Please design the cylinder barrel of a grab's ram, 240 a year. Lengths run from the end where the cap is welded on.

- Cap: 110 mm round, bevelled for welding down to 92 mm, with a spigot of 89.8 mm, 3 mm long.
- Piston: 89.4 mm, with a seal for a 90 mm bore. Its faces travel between 36 and 221 mm. It goes in from the open end.
- Gland: its 110 mm flange rests on the open end at 278 mm. Below come a 4 mm undercut and an M96 x 2 thread 16 mm long, then an 89.9 mm land with an O-ring, then a 74 mm nose that ends at 221 mm.
- Two port bosses, 32 mm across, are welded on at 30 and 227 mm, seated 52 mm from the axis, with 10 mm passages.

Working pressure is 230 bar; a held load can raise it to 300. The piston can press on the gland with 146 kN.

Cylinder tube in S355, 110 over 90 mm, suits cap and piston and welds well. At 300 bar its bore sees 30 MPa × 5,050 / 1,000 = 152 MPa. At the thread's relief, 96.5 mm across, 146 kN gives 67 MPa.

Welding would pull a finished bore out of round. So the tube is sawn, spot-faced and drilled, the ports are welded on, and only then is it turned, threaded and honed.

The M96 thread is wider than the bore, so piston and gland seals pass it untouched, and a taper leads them into the bore. On its way in, the piston seal also crosses the port at 227 mm. There a groove 0.75 mm deep with ramped sides keeps the hole's edge away from the seal.

The cap end is bevelled from 92 to 110 mm over 5 mm, so the weld fills from the root.

The part in OpenSCAD (millimetres):

```openscad
// Barrel.

$fn = 192;
eps = 0.01;

M96F_D = 96;
DRILL_POINT = 140;
LEAD = 1;  // lead-in chamfer of seats and spigots

EYE_FLAT = 40;
BORE = 90;
BORE_CHAMFER = 0.3;
BARREL_D = 110;
CAP_T = 42;
BARREL_L = 278;
BARREL_THREAD = 24;
RELIEF_W = 4;
BARREL_ROOT_D = 92;
BARREL_BEVEL = 5;
BARREL_AT = EYE_FLAT + CAP_T;
PORTS = [112, 309];
PORT_D = 32;
PORT_SEAT = 52;
PORT_BORE = 10;
// the piston seal passes clear of the rod-end port's edge
PORT_RELIEF_D = 91.5;
PORT_RELIEF_W = 11;
PORT_RAMP = 2;

// A round piece, through corners [diameter, z] of half its section.
module turned(corners) {
    rotate_extrude()
        polygon([for (corner = corners) [corner[0] / 2, corner[1]]]);
}

// Flat-bottomed cutter, down along -z.
module spot_face(d, depth) {
    translate([0, 0, -depth])
        cylinder(d = d, h = depth + eps);
}

// Drill with its point below the full depth, down along -z.
module drill(d, depth) {
    point = d / 2 / tan(DRILL_POINT / 2);
    turned([[0, eps], [d, eps], [d, -depth], [0, -depth - point]]);
}

module barrel_blank() {
    thread = BARREL_L - BARREL_THREAD;
    relief = thread - RELIEF_W;
    turned([
        [BORE, BORE_CHAMFER],
        [BORE + 2 * BORE_CHAMFER, 0],
        [BARREL_ROOT_D, 0],
        [BARREL_D, BARREL_BEVEL],
        [BARREL_D, BARREL_L - LEAD],
        [BARREL_D - 2 * LEAD, BARREL_L],
        [M96F_D, BARREL_L],
        [M96F_D, thread],
        [M96F_D + 0.5, thread],
        [M96F_D + 0.5, relief],
        [BORE + 3, relief],
        [BORE, relief - 4]
    ]);
}

// Corners [diameter, z] of the shallow groove at the rod-end port, with its ramps run out to the diameter bore.
function port_relief(bore) =
    let (middle = PORTS[1] - BARREL_AT,
         half = PORT_RELIEF_W / 2,
         ramp = PORT_RAMP * (PORT_RELIEF_D - bore) / (PORT_RELIEF_D - BORE))
    [[bore, middle + half + ramp],
     [PORT_RELIEF_D, middle + half],
     [PORT_RELIEF_D, middle - half],
     [bore, middle - half - ramp]];

difference() {
    barrel_blank();
    turned(port_relief(BORE - 1));
    for (at = PORTS) {
        translate([0, BARREL_D / 2, at - BARREL_AT])
            rotate([-90, 0, 0])
                spot_face(PORT_D + 1, BARREL_D / 2 - PORT_SEAT);
        translate([0, PORT_SEAT, at - BARREL_AT])
            rotate([-90, 0, 0])
                drill(PORT_BORE, 9);
    }
}
```
